Small folding scissors need a spring that reopens them after each cut.

Datum: the fixed blade's main rivet axis; x toward the points, y toward the back.

- Anchor: a groove 1.58 mm wide and 0.8 mm deep in a guard plate. Its centre line runs from (6.2, 4.6) to x 9.7, turns with a 1.6 mm radius, and leaves the plate toward −y.
- The plate ends at x 11.7 above y 1.2.
- The thumb lever turns 21° about (47.3, 2.1). A rounded crest on it, in a pocket 0.9 mm deep, stands at (41.3, 2.8) open and rises to y 5.0 shut. The pocket ends at x 44.6.
- With the scissors shut, the lever's tail comes up to y −2.1 near x 11.
- Blade friction near shut: up to 20 N mm about the lever's pivot.
- Sweat and rain, many thousands of cuts; 150,000 a year.

The anchor and crest lie in one plane, so the spring can be flat. It is blanked from 0.8 mm hard 301 strip, with no bend to crack or spring back.

The leg is 1.6 mm wide and is pressed 0.02 mm tight into the groove, which stops it rocking. A loop of 1.6 mm mean radius turns round below the plate and clears the lever's tail by 0.3 mm. From there the arm runs to the pocket and ends 0.5 mm short of its wall.

The arm is cut 1° low, which preloads it by 0.5 mm. Shut, it is bent about 2.7 mm. I estimate 6 N there, or 32 N mm at a 5.4 mm lever, enough to beat the friction. Open, only about 1.1 N remains, which needs a trial.

The loop sees 6 × 31.6 / 0.34 ≈ 560 MPa, and perhaps 900 MPa on its inside curve. To spare it, the arm slims from 1.2 to 1.0 mm and takes most of the bending.

The part in CadQuery (millimetres):

```python
"""Scissor spring. A hooked leg, a loop, and an arm that presses on the lever's cam. It is drawn free, into the cam."""

from math import atan2, cos, degrees, radians, sin, tan
import cadquery as cq


def polar(start, length, angle):
    return start[0] + length * cos(radians(angle)), start[1] + length * sin(radians(angle))


SPRING_W, SPRING_T, LOOP_AT, LOOP_R = 1.6, 0.8, (11.3, 0.6), 1.6  # blanked flat from hard strip
HOOK_END, ARM_R, ARM_Y, ARM_END, ARM_LOAD = (6.2, 4.6), 2, 3.6, 44.6, 1  # the open lever bends the arm ARM_LOAD degrees from free
LEG_X = LOOP_AT[0] - LOOP_R
ARM_X = LOOP_AT[0] + LOOP_R
ARM_L, WAIST_L, WAIST_W, ARM_TIP_W = ARM_END - ARM_X - 0.5, 6, 1.2, 1  # the arm is slimmer than the loop, and takes most of the bending
ARM_TIP = polar((ARM_X, ARM_Y), ARM_L, -ARM_LOAD)

HALF_W = SPRING_W / 2
HOOK_BEND = (LEG_X - LOOP_R, HOOK_END[1] - LOOP_R)  # centres of the two bends
ARM_BEND = (ARM_X + ARM_R, ARM_Y - ARM_R * tan(radians(90 + ARM_LOAD) / 2))
ACROSS = 90 - ARM_LOAD  # square to the arm

WAIST_R = 20
TO_WAIST = degrees(atan2(WAIST_W - SPRING_W - 0.01, WAIST_L - ARM_R))  # slopes on either side of the waist
TO_TIP = degrees(atan2(ARM_TIP_W - WAIST_W, ARM_L + 1 - WAIST_L))
WAIST_TANGENT = WAIST_R * tan(radians(TO_TIP - TO_WAIST) / 2)

spring = (
    cq.Workplane("XY")
    # hook, inside of the loop, top of the arm
    .moveTo(HOOK_END[0], HOOK_END[1] + HALF_W)
    .lineTo(HOOK_BEND[0], HOOK_END[1] + HALF_W)
    .tangentArcPoint((LEG_X + HALF_W, HOOK_BEND[1]), relative=False)
    .lineTo(LEG_X + HALF_W, LOOP_AT[1])
    .threePointArc((LOOP_AT[0], LOOP_AT[1] - LOOP_R + HALF_W), (ARM_X - HALF_W, LOOP_AT[1]))
    .lineTo(ARM_X - HALF_W, ARM_BEND[1])
    .tangentArcPoint(polar(ARM_BEND, ARM_R + HALF_W, ACROSS), relative=False)
    .lineTo(*polar(ARM_TIP, HALF_W, ACROSS))
    # underside of the arm, outside of the loop, back to the hook
    .lineTo(*polar(ARM_TIP, -HALF_W, ACROSS))
    .lineTo(*polar(ARM_BEND, ARM_R - HALF_W, ACROSS))
    .tangentArcPoint((ARM_X + HALF_W, ARM_BEND[1]), relative=False)
    .lineTo(ARM_X + HALF_W, LOOP_AT[1])
    .threePointArc((LOOP_AT[0], LOOP_AT[1] - LOOP_R - HALF_W), (LEG_X - HALF_W, LOOP_AT[1]))
    .lineTo(LEG_X - HALF_W, HOOK_BEND[1])
    .tangentArcPoint((HOOK_BEND[0], HOOK_END[1] - HALF_W), relative=False)
    .lineTo(HOOK_END[0], HOOK_END[1] - HALF_W)
    .close()
    .extrude(SPRING_T / 2, both=True)
)

# what is taken off the top of the arm
slimming = (
    cq.Workplane("XY")
    .moveTo(ARM_R, SPRING_W + 0.01)
    .lineTo(*polar((WAIST_L, WAIST_W), -WAIST_TANGENT, TO_WAIST))
    .tangentArcPoint(polar((WAIST_L, WAIST_W), WAIST_TANGENT, TO_TIP), relative=False)
    .lineTo(ARM_L + 1, ARM_TIP_W)
    .lineTo(ARM_L + 1, 2 * SPRING_W)
    .close()
    .extrude(SPRING_T, both=True)
    .rotate((0, 0, 0), (0, 0, 1), -ARM_LOAD)
    .translate((ARM_X, ARM_Y - SPRING_W / 2, 0))
)

result = spring.cut(slimming)
```
